A drone dock warns people with a light in each upright corner of its covers. The lens closes the light's window against rain and water jets, and carries the light board, 14 x 44 x 3 mm, on its back. The wall there is flat over a width of 31 mm, and 3.5 mm thick.

The window is cut horizontally at 45° to the wall. Seen along the cut it is 16 mm wide and 53 mm high with corners of 4 mm; along the wall it is 22.6 mm wide. Its sides have 0.6° of draft, so that it narrows inward. The lens goes in from outside, along the same direction. It stands in the sun at -30 to 50 °C and may be knocked. Each dock has four, so 12,000 a year.

Polycarbonate lets the light through and survives a knock, and moulding gives the slanted shape in one step. It must be a UV-stabilised grade, since the plain one yellows and turns brittle in the sun. The lens has a plug that fills the window and a thin flange outside.

The plug's sides run at 45° and taper like the window's, with 0.2 mm free all round, so it slides in along the cut. The mould opens in that same direction and parts on the plane of the flange; no slide is needed. The plug is 3 mm deep and stays 0.5 mm inside the wall, and its flat back takes the board.

The flange is 1 mm thick. It laps the wall by 3.5 mm at the sides and 4.5 mm above and below, which gives a closed ring of adhesive against water and hides the window's edge. At about 30 x 62 mm it still lies wholly on the flat part of the wall.

CAD program (CadQuery, mm):

```python
"""Light lens."""

import cadquery as cq

COVER_WALL = 3.5
LENS_W = 16
LENS_H = 53


def centred(w, h, r):
    return cq.Sketch().rect(w, h).vertices().fillet(r)


def lens_window(inset=0.0):
    """About the middle of the lens; it runs along x, as the mould opens."""
    inset = inset - 0.15
    return (
        cq.Workplane("ZY", origin=(16, 0, 0))
        .placeSketch(centred(LENS_H - 2 * inset, LENS_W - 2 * inset, 4 - inset))
        .extrude(32, taper=0.6)
    )


ON_BEVEL = cq.Plane(origin=(0, 0, 0), xDir=(-1, 1, 0), normal=(1, 1, 0))

plug = lens_window(0.2).intersect(
    cq.Workplane(ON_BEVEL).rect(80, 80).extrude(-COVER_WALL + 0.5)
)
lens = (
    cq.Workplane("ZY", origin=(16, 0, 0))
    .placeSketch(centred(LENS_H + 9, LENS_W + 5, 6.5))
    .extrude(32)
    .intersect(cq.Workplane(ON_BEVEL).rect(80, 80).extrude(1))
    .union(plug)
)

result = lens
```
